Behind a wheelchair sitter's head, this open-topped housing encloses the pivot of a steering lever and its electronics. From the pivot, its front bears on a mounting plate 45 mm ahead, with M4 screws 25 mm each side and 28 below; M5 screws 30.65 each side and 8 above pass through to two bearing blocks, whose tops are 25 above, and the lever's tail sweeps down to 51. It also holds a 96 by 34 circuit board (holes 88 by 26) centred 48 behind, a cable in an M12 gland under the board's middle, and a 16 mm stop button facing rearward 3 above; spills can run in along the lever, a lid is screwed to it, and five are built a year.

At five a year one laser-cut blank of 2 mm 5052-H32, folded into a pan, needs no tool of its own, and this alloy bends well at a 2 mm inner radius.

The contents set the size. A width of 110 mm leaves 5 mm beside the board. The floor's underside is 55 mm below the pivot, so the lever's tail clears it by 2 mm. The rear wall is 71 mm behind, 4 mm clear of the board inside. The 80 mm depth brings the rim level with the blocks' tops, so a lid can lie on both.

The blocks clamp the front wall against the mounting plate, so knocks on the lever don't bend the sheet. A 5 mm drain lies right under the lever, where spills arrive. The side walls have four 5.4 mm holes for M4 clinch nuts, as 2 mm of sheet holds too few threads. Those two walls are 2 mm lower, to clear the lid's bends.

The model, in build123d:

```python
"""Sensor box. The origin is the middle of the floor's underside, y to the rear and z up; the lever's pivot is at y = -13, z = 55.

Constants such as PIVOT_Y and SENSOR_Z are places in the wheelchair, measured from the ground under the middle of its drive axle.
"""

from build123d import *

SIDES = (-1, 1)  # left, right, seen from the front
CLEAR = {3: 3.4, 4: 4.5, 5: 5.5, 6: 6.6, 8: 9}  # clearance holes
BUSH_FLANGE = 1  # of the plastic plain bushes
PIPE = 19
BACK_Y = 230
HEAD_PLATE_T = 4
HEAD_SCREWS, CHEEK_SCREW_Z = [(s * 25, 944) for s in SIDES], 980
SHEET = 2
SHEET_R = 2
CLINCH_HOLE = 5.4
LID_SCREW_DOWN = 12
STOP_HOLE = 16.2
GLAND_HOLE = 12.2
SENSOR_W = 110
SENSOR_L = 116
SENSOR_D = 80
SENSOR_Z = 917
SENSOR_LID_SCREWS = 42
SENSOR_FRONT = BACK_Y + PIPE / 2 + HEAD_PLATE_T
SENSOR_Y, PIVOT_Y = SENSOR_FRONT + SENSOR_L / 2, SENSOR_FRONT + 45
STOP_Z = 975
DRAIN = 5
END_PLAY = 0.15
YOKE_OUT = 24
CHEEK_T = 11
CHEEK_IN = YOKE_OUT + END_PLAY + BUSH_FLANGE
CHEEK_X = CHEEK_IN + CHEEK_T / 2
HEAD_PCB_Y = 48
HEAD_PCB_HOLES = (88, 26)
X, Y, Z = Vector(1, 0, 0), Vector(0, 1, 0), Vector(0, 0, 1)
UP = (Align.CENTER, Align.CENTER, Align.MIN)


def at(point, z_dir, x_dir=None):
    """The place whose z points along z_dir."""
    return Plane(origin=point, z_dir=z_dir, x_dir=x_dir).location


def through(d, direction, points, length=60):
    """Holes through the piece that is being built, centred on the points."""
    with Locations(*[at(point, direction) for point in points]):
        Cylinder(d / 2, length, mode=Mode.SUBTRACT)


def flange(reach, length, height, wall_length=None, t=SHEET, r=SHEET_R):
    """A flange folded up from a sheet on z = 0: its outer face at x = reach. Above the bend it may be longer, to close a corner."""
    with BuildPart() as fold:
        with BuildSketch(Plane.XZ):
            with Locations((reach - r - t, r + t)):
                Circle(r + t)
                Circle(r, mode=Mode.SUBTRACT)
                Rectangle(r + t, r + t, align=(Align.MIN, Align.MAX), mode=Mode.INTERSECT)
        extrude(amount=length / 2, both=True)
        with Locations((reach - t / 2, 0, r + t)):
            Box(t, wall_length or length, height - r - t, align=UP)
    return fold.part


def pan(w, h, depth, skirted):
    """An open box folded from one sheet. The two walls on the skirted axis are lower, to clear the lid's bends."""
    bend, corner = 2 * (SHEET + SHEET_R), 2 * SHEET + 0.6
    with BuildPart() as box:
        Box(w - bend, h - bend, SHEET, align=UP)
        for turn, axis, across, along in ((0, "x", w, h), (90, "y", h, w)):
            with PolarLocations(0, 2, start_angle=turn):
                add(flange(across / 2, along - bend, depth - SHEET_R * (axis == skirted), along - corner))
    return box.part


PIVOT_AT = PIVOT_Y - SENSOR_Y  # from the box's middle
HEAD_PCB_POSTS = [(sx * HEAD_PCB_HOLES[0] / 2, PIVOT_AT + HEAD_PCB_Y + sy * HEAD_PCB_HOLES[1] / 2) for sx in SIDES for sy in SIDES]

with BuildPart() as box:
    add(pan(SENSOR_W, SENSOR_L, SENSOR_D, "x"))
    through(CLEAR[3], Z, HEAD_PCB_POSTS, 10)
    through(GLAND_HOLE, Z, [(0, PIVOT_AT + HEAD_PCB_Y)], 10)
    through(DRAIN, Z, [(0, PIVOT_AT)], 10)
    through(STOP_HOLE, Y, [(0, SENSOR_L / 2, STOP_Z - SENSOR_Z)], 10)
    through(CLEAR[4], Y, [(x, -SENSOR_L / 2, z - SENSOR_Z) for x, z in HEAD_SCREWS], 10)
    through(CLEAR[5], Y, [(s * CHEEK_X, -SENSOR_L / 2, CHEEK_SCREW_Z - SENSOR_Z) for s in SIDES], 10)
    through(CLINCH_HOLE, X, [(0, s * SENSOR_LID_SCREWS, SENSOR_D - LID_SCREW_DOWN) for s in SIDES], 2 * SENSOR_W)

result = box.part
```
